The middle section of a sealed micro servo separates gears from motor and electronics. Needed: 100,000 a year.

Datum: centre of the upper joint, z up; sizes in mm.

- Outline 23 × 12.2; lower joint z −9.3. Covers have 1.05 walls; the lower one's 0.4 lip enters.
- Upper gasket: 0.48 × 0.9 cord.
- Screws: Ø1.2 at (±10, ±4.6).
- Motor: Ø10, flats 8 apart facing x, axis (5.9, 0), front z −1.4, pilot Ø3 × 0.8.
- Potentiometer: Ø9, flats 8 apart facing y, axis (−5.7, 0), top z −2.9.
- Board top: z −7.1; don't clamp it.
- Pins: Ø1.5 at (0.3, 0), foot z −2.5; Ø0.8 at (4.62, 2.71), foot z −1.4.
- Bush: Ø3.2 × 2 at (−5.7, 0), top z −0.2.
- Gears rest at z −0.2.
- Centres within 0.02; side loads up to 90 N per seat.
- Wet, muddy surroundings.

Four axes must lie within 0.02 mm of their places, so one moulding in PA6-GF30 holds them all. Its bores are cored and then reamed in one jig.

The deck is 1 mm thick. Local bosses lengthen the centre pin's seat to 2.3 mm and support the bush. Both pin seats are 0.01 mm under pin size; the bush seat is 0.04 mm under, for a press fit.

The motor pocket follows the can's flats and leaves a thin gap for glue. A 0.85 mm partition backs one flat. Four ribs key the potentiometer and end 0.2 mm above the board, so case screws can't clamp it.

At the upper joint, a 0.4 mm land meets the cover. Inside it, a groove 0.7 × 0.65 mm squeezes the gasket by 28%, and a 0.4 mm high lip pilots the cover. Draft of 0.5° lets the deep rooms release.

The model, in CadQuery:

```python
"""Middle case. Heights count from the underside of the lower cover, so the brief's datum lies at z = 14.7 here."""

from math import acos, cos, degrees, radians, sin, tan
import cadquery as cq

LENGTH, WIDTH, CORNER_R = 23, 12.2, 0.4
LOWER_JOINT = 5.4
UPPER_JOINT = 14.7
DRAFT = 0.5
OUTPUT_X, CENTRES = -5.7, 6
PIN_X = OUTPUT_X + CENTRES
LAND, GROOVE_W, GROOVE_DEPTH = 0.4, 0.7, 0.65
UPPER_LIP_T = 0.5
LIP_H = 0.4
LIP_PLAY = 0.05
WALL = LAND + GROOVE_W - LIP_PLAY
POST_R, INSIDE_R = 1.25, 0.25  # corner posts, and the rounds where wall meets floor
SCREW_INSET = 1.5
SCREWS = [(i * (LENGTH / 2 - SCREW_INSET), j * (WIDTH / 2 - SCREW_INSET)) for i in (-1, 1) for j in (-1, 1)]
CLEARANCE_D = 1.3
MOTOR_X = 5.9
MOTOR_D = 10
MOTOR_FLATS = 8
MOTOR_BOSS_D = 3
DECK_UNDER, DECK_TOP, GEAR_SEAT = 13.3, 14.3, 14.5
PARTITION_T, PARTITION_FOOT = 0.85, 9.7
RIB_T, RIB_OFFSET = 0.8, 1.5
POCKET_PLAY = 0.12
POT_FLATS = 8
POT_TOP = 11.8
BOARD_Z = 6.8
BOARD_T = 0.8
BOARD_TOP = BOARD_Z + BOARD_T
STACK_PLAY = 0.2  # board and potentiometer stand on the bottom cover and stay clear of ledges and deck, so that the screws don't clamp them
MESHES = [(0.2, 9, 21, 20, 0.4), (0.2, 9, 42, 20, 0.45), (0.2, 14, 46, 20, 0.4), (0.25, 13, 35, 25, 0.35), (0.3, 10, 30, 25, 0.25)]
CENTRE_PIN_D = 1.5
CENTRE_PIN_Z = 12.2
SHORT_PIN_D = 0.8
PIN_GRIP = 0.01
PIN_PLAY = 0.02
REAMING_STOCK, CHIP_ROOM, DRILL_SLOPE = 0.14, 0.5, tan(radians(31))
PAD_D = 2.6
LOWER_BUSH = (2, 3.2, 2)
LOWER_BUSH_Z = GEAR_SEAT - LOWER_BUSH[2]
BUSH_GRIP = 0.04
LOWER_SHOULDER = 0.4


def polar(radius, angle):
    return radius * cos(radians(angle)), radius * sin(radians(angle))


def centre_distance(mesh):
    module, pinion, wheel, *_ = mesh
    return module * (pinion + wheel) / 2


def short_pin_place():
    """Where the first gear meshes with both the motor's pinion and the second gear."""
    to_motor, to_pin, span = centre_distance(MESHES[0]), centre_distance(MESHES[1]), MOTOR_X - PIN_X
    x, y = polar(to_pin, degrees(acos((span**2 + to_pin**2 - to_motor**2) / (2 * span * to_pin))))
    return PIN_X + x, y


SHORT_PIN = short_pin_place()
AXES = [(MOTOR_X, 0), SHORT_PIN, (PIN_X, 0), (OUTPUT_X, 0), (PIN_X, 0), (OUTPUT_X, 0)]  # motor, four gears, output
DECK_BORES = [  # axis, diameter, foot
    (AXES[0], MOTOR_BOSS_D + PIN_PLAY, DECK_UNDER),
    (AXES[1], SHORT_PIN_D - PIN_GRIP, DECK_UNDER),
    (AXES[2], CENTRE_PIN_D - PIN_GRIP, CENTRE_PIN_Z),
    (AXES[3], LOWER_BUSH[1] - BUSH_GRIP, LOWER_BUSH_Z + LOWER_SHOULDER * DRILL_SLOPE),
]


def level(z, x=0, y=0):
    return cq.Workplane("XY", origin=(x, y, z))


def flatted(d, flats):
    """A circle with two flats, which face x."""
    return cq.Sketch().circle(d / 2).rect(flats, d + 1, mode="i")


def case_outline(inset=0, corner_r=CORNER_R):
    return cq.Sketch().rect(LENGTH - 2 * inset, WIDTH - 2 * inset).vertices().fillet(corner_r)


def inner_outline(inset=0):
    """Along the inside of the walls and round the four corner posts, and inset from there."""
    return (
        cq.Sketch()
        .rect(LENGTH - 2 * (WALL + inset), WIDTH - 2 * (WALL + inset))
        .push(SCREWS)
        .circle(POST_R + inset, mode="s")
        .clean()
        .reset()
        .vertices()
        .fillet(CORNER_R)
    )


def room_outline(end):
    """The room for potentiometer and board: round about the output axis, and cut off square at the near wall and at x = end."""
    width, start = WIDTH - 2 * WALL, WALL - LENGTH / 2
    return (
        cq.Sketch()
        .push([(OUTPUT_X + LENGTH / 2, 0)])
        .slot(LENGTH, width)
        .reset()
        .push([((start + end) / 2, 0)])
        .rect(end - start, WIDTH, mode="i")
        .reset()
    )


def edges_at(body, z):
    return body.edges().filter(lambda e: abs(e.Center().z - z) < 0.001)


def cylinder(axis, d, foot, top):
    return level(foot, *axis).circle(d / 2).extrude(top - foot)


def cone(axis, foot_r, top_r, foot, height):
    return cq.Workplane(obj=cq.Solid.makeCone(foot_r, top_r, height, cq.Vector(*axis, foot)))


stock = 0

lip_top, rebate_z = UPPER_JOINT + LIP_H, LOWER_JOINT + LIP_H + 2 * LIP_PLAY
case = level(UPPER_JOINT).placeSketch(case_outline()).extrude(LOWER_JOINT - UPPER_JOINT, taper=DRAFT)
case = case.faces(">Z").edges().chamfer(LIP_PLAY)

# the upper joint's lip and groove, the well for the gears, and the rooms below the deck
case = case.union(level(UPPER_JOINT).placeSketch(inner_outline(LIP_PLAY)).extrude(LIP_H))
case = case.faces(">Z").edges().chamfer(0.15)
groove = (
    level(UPPER_JOINT - GROOVE_DEPTH)
    .placeSketch(case_outline(LAND, SCREW_INSET - LAND))
    .extrude(GROOVE_DEPTH)
    .cut(level(UPPER_JOINT - GROOVE_DEPTH).placeSketch(inner_outline(LIP_PLAY)).extrude(GROOVE_DEPTH))
)
case = case.cut(groove)
case = case.cut(level(DECK_TOP).placeSketch(inner_outline(LIP_PLAY + UPPER_LIP_T)).extrude(lip_top - DECK_TOP))
case = case.cut(level(LOWER_JOINT).placeSketch(room_outline(MOTOR_X)).extrude(DECK_UNDER - LOWER_JOINT, taper=DRAFT))
case = edges_at(case, DECK_UNDER).fillet(INSIDE_R)
motor_pocket = (
    level(LOWER_JOINT, MOTOR_X)
    .placeSketch(flatted(MOTOR_D + 2 * POCKET_PLAY, MOTOR_FLATS + 2 * POCKET_PLAY))
    .extrude(DECK_UNDER - LOWER_JOINT, taper=DRAFT)
)
case = case.cut(motor_pocket)
case = case.cut(level(LOWER_JOINT).placeSketch(inner_outline()).extrude(rebate_z - LOWER_JOINT))

# a partition against the motor's flat; four ribs key the potentiometer and end as the board's ledges
partition_h = DECK_UNDER - PARTITION_FOOT
spread = 2 * partition_h * tan(radians(DRAFT))  # both are drawn at the deck, where the draft has made them widest
partition = (
    level(DECK_UNDER, MOTOR_X - MOTOR_FLATS / 2 - POCKET_PLAY - PARTITION_T / 2)
    .rect(PARTITION_T + spread, WIDTH - WALL + spread)
    .extrude(-partition_h, taper=DRAFT)
)
case = case.union(partition)
rib_in, rib_out, ledge = POT_FLATS / 2 + POCKET_PLAY, (WIDTH - WALL) / 2, BOARD_TOP + STACK_PLAY
rib_h = DECK_UNDER - ledge
spread = 2 * rib_h * tan(radians(DRAFT))
ribs = (
    level(DECK_UNDER, OUTPUT_X)
    .rarray(2 * RIB_OFFSET, rib_in + rib_out, 2, 2)
    .rect(RIB_T + spread, rib_out - rib_in + spread)
    .extrude(-rib_h, taper=DRAFT)
)
case = case.union(ribs)
case = (
    case.edges("|X")
    .filter(lambda e: abs(e.Center().z - ledge) < 0.001 and abs(e.Center().y) < rib_in + 0.01)
    .chamfer(0.3)
)

# bosses for the two pins and the lower bush, and the four bores that set the gears' centres
for axis, d, foot, top in (
    (AXES[1], 2 * SHORT_PIN_D + 0.2, DECK_TOP, GEAR_SEAT),
    (AXES[2], PAD_D, CENTRE_PIN_Z - CHIP_ROOM - RIB_T, GEAR_SEAT),
    (AXES[3], LOWER_BUSH[1] + 2 * WALL, POT_TOP + STACK_PLAY, DECK_TOP),
):
    case = case.union(cylinder(axis, d, foot, top))
for axis, d, foot in DECK_BORES:
    case = case.cut(cylinder(axis, d - stock, foot, GEAR_SEAT))
for (axis, d, _), mouth in zip(DECK_BORES[1:], (GEAR_SEAT, GEAR_SEAT, DECK_TOP)):
    case = case.cut(cone(axis, d / 2 - 0.1, d / 2 + 0.1, mouth - 0.2, 0.2))
case = case.cut(cylinder((PIN_X, 0), CENTRE_PIN_D - PIN_GRIP - REAMING_STOCK, CENTRE_PIN_Z - CHIP_ROOM, CENTRE_PIN_Z))
case = case.cut(cone((MOTOR_X, 0), MOTOR_BOSS_D / 2 + 0.2, MOTOR_BOSS_D / 2 - 0.1, DECK_UNDER, 0.4))
(_, seat_d, seat_foot), hole_r = DECK_BORES[3], LOWER_BUSH[1] / 2 - LOWER_SHOULDER
bush_hole = (
    cq.Workplane("XZ", origin=(OUTPUT_X, 0, 0))
    .polyline([(0, POT_TOP), (hole_r, POT_TOP), (hole_r, LOWER_BUSH_Z), ((seat_d - stock) / 2, seat_foot), (0, seat_foot)])
    .close()
    .revolve(360, (0, 0, 0), (0, 1, 0))
)
case = case.cut(bush_hole)
case = case.cut(level(LOWER_JOINT).pushPoints(SCREWS).circle(CLEARANCE_D / 2).extrude(UPPER_JOINT - LOWER_JOINT))

result = case
```
